A plastic cap closes the end of a robot joint's aluminium housing, and the seam must keep out dust and splashes (IP54).

- The seam is flat. The housing is a tube, 150 mm outside and 142 mm inside, cut at 19°, so its rim is an ellipse. Inside, a rib 7.6 mm wide, rounded about the screw, widens the rim at each screw and holds its thread.
- Six M3 screws, parallel to the tube like their collars, hold the cap. In the seam's plane, with x up the slope from the centre, they lie at (63.4, ±34.5), (0.2, ±69) and (−63, ±34.5) mm.
- Round each screw the cap has a collar, 5.4 mm across, that stands on the rim and holds the seam open by 1 mm.
- The cap's 2 mm wall must not bow between screws.
- It is opened now and then for service.
- 3,000 a year.

Collars fix the seam at 1 mm, so the seal's free thickness sets how hard it is squeezed. Solid rubber would push a thin plastic cap open between its screws. Closed-cell foam, 1.5 mm thick and squeezed by a third, fills the seam with little force and lets no water through its cells.

The ring is an ellipse 158.4 by 149.8 mm outside, 0.1 mm inside the housing's edge at the sides, so it doesn't show. It is 3.2 mm wide there, which keeps it on the 4 mm rim.

The screws stand inward of that ring. Each gets an ear of 4.4 mm radius with a 5.8 mm hole. The collars lean 19° in the seam, so the hole clears them by 0.2 mm across the slope, but along it they press up to 0.13 mm into the foam, which gives way. About 3 mm of foam still runs past the outside of every hole. The ears also hold the ring in place while the cap goes on. The flat shape comes off a steel-rule die in one stroke.

The part in CadQuery (millimetres):

```python
"""Large cap gasket."""

import math
import cadquery as cq

CLEAR = {2.5: 2.9, 3: 3.4, 4: 4.5, 5: 5.5, 6: 6.6, 8: 9, 12: 13}
RIM_SLANT = 19
GASKET_T, GASKET_GAP, GASKET_W, GASKET_EAR = 1.5, 1, 3.2, 1.5  # closed-cell sponge rubber, soft enough for the plastic caps


class Joint:
    """One size of joint. z runs from the face that the output flange meets to the cap; the side port points along +x."""

    def __init__(self, name, d, cap_screw, cap_screws, cap_screw_r):
        self.name = name
        self.r = d / 2
        self.cap_screw = cap_screw
        self.cap_screws = cap_screws
        self.cap_screw_r = cap_screw_r


LARGE = Joint("Large", d=150, cap_screw=3, cap_screws=6, cap_screw_r=69)


def polar(r, angle):
    return r * math.cos(math.radians(angle)), r * math.sin(math.radians(angle))


def circle_of(r, count, start=0.0):
    return [polar(r, start + 360 * k / count) for k in range(count)]


def cap_screw_points(j):
    return circle_of(j.cap_screw_r, j.cap_screws, 180 / j.cap_screws)


def collar_radius(j):
    return CLEAR[j.cap_screw] / 2 + 1


def collar_points(j):
    """The cap screws as they pass the middle of the seam, half the gap above the rim."""
    slant = math.radians(RIM_SLANT)
    return [(x / math.cos(slant) + GASKET_GAP / 2 * math.tan(slant), y) for x, y in cap_screw_points(j)]


def gasket_radii(j):
    """Half axes of the gasket's outer and inner ellipse."""
    return [(r / math.cos(math.radians(RIM_SLANT)), r) for r in (j.r - 0.1, j.r - 0.1 - GASKET_W)]


def make_gasket(j):
    """A ring with an ear round each screw."""
    (outer, inner), hole = gasket_radii(j), collar_radius(j) + 0.2
    points = collar_points(j)
    ring = cq.Workplane("XY").ellipse(*outer).ellipse(*inner).extrude(GASKET_T)
    ears = cq.Workplane("XY").pushPoints(points).circle(hole + GASKET_EAR).extrude(GASKET_T)
    holes = cq.Workplane("XY").pushPoints(points).circle(hole).extrude(GASKET_T)
    return ring.union(ears).cut(holes)


result = make_gasket(LARGE)
```
